Behind the brush roller of a robot vacuum cleaner, something has to wipe the floor, so that grit thrown back stays under the suction. It hangs from the roller's plastic guard. Datum: the guard's underside, midway between its two skids.

- The guard is 2.4 mm thick, with seven slots through it, 5.2 × 1.1 mm, in one row at a pitch of 22 mm, the middle one on the datum.
- The floor lies 3.2 mm below the underside; the wiper should press about 1 mm into it.
- The roller, 147 mm long with a radius of 20 mm, turns with its axis 18.5 mm ahead of the slots and 15.4 mm above the datum.
- Skids stand 78.5 mm to either side.
- It drags at 0.3 m/s over hard floors, joints and carpet.
- It must be replaceable without glue. 100,000 a year.

A flat strip that bends is enough, so I cut it from 1 mm rubber sheet. A steel-rule die makes blade and fastenings in one stroke.

The blade is 150 mm long, a little more than the roller, and stays 3.5 mm clear of the skids. It hangs 4.2 mm below the guard, so the floor bends it by 1 mm.

Seven tabs go up through the slots. Each neck is 5 mm wide. Above the guard it widens to 6.6 mm, so a barb holds by 0.7 mm on each side of the slot. Neck and guard are both 2.4 mm high, which leaves the blade no slack. The tab then narrows to 3 mm, to start it in the slot before it is pulled through. If it ended there, it couldn't be pulled: the barb jams when the end of the taper is 1 mm into the slot, still 1.4 mm short of the guard's upper face, so there would be nothing to grip. So each tab runs on as a tail 3 mm wide and 12 mm long, of which 10.6 mm then stands above the guard. Once the barb is through, the tail is cut off where the taper ends.

The trimmed tabs end 4.6 mm above the underside, about 1 mm clear of the turning roller. At most 1 mm of tail may be left on, which still clears it by 0.5 mm.

The part in CadQuery (millimetres):

```python
"""Guard lip. A rubber blade behind the roller; its barbed tabs are pulled through the guard by tails, which are then cut off.

Drawn lying flat: x runs along the row of slots from the datum, y is up, z goes through the sheet.
The guard's underside, the datum, lies at y = GUARD_Z = 4.6, and its upper face at y = HOOD_FOOT = 7.
"""

import cadquery as cq

ROLLER_END = 75
HOOD_FOOT = 7
GUARD_Z = 4.6

LIP_T = 1
LIP_TAB_W = 5
LIP_TAIL = 12  # to pull a barb through; cut off after fitting, where the taper ends
LIP_TABS = [22 * k for k in range(-3, 4)]

neck = LIP_TAB_W / 2
half = [
    (neck, GUARD_Z - 1),
    (neck, HOOD_FOOT),
    (neck + 0.8, HOOD_FOOT),
    (neck + 0.8, HOOD_FOOT + 0.6),
    (neck - 1, HOOD_FOOT + 2.2),
    (neck - 1, HOOD_FOOT + 2.2 + LIP_TAIL),
]
tab = (
    cq.Workplane("XY")
    .polyline(half + [(-u, z) for u, z in half[::-1]])
    .close()
    .extrude(LIP_T)
)

lip = (
    cq.Workplane("XY")
    .center(0, (0.4 + GUARD_Z) / 2)
    .rect(2 * ROLLER_END, GUARD_Z - 0.4)
    .extrude(LIP_T)
)
for y in LIP_TABS:
    lip = lip.union(tab.translate((y, 0, 0)))

result = lip
```
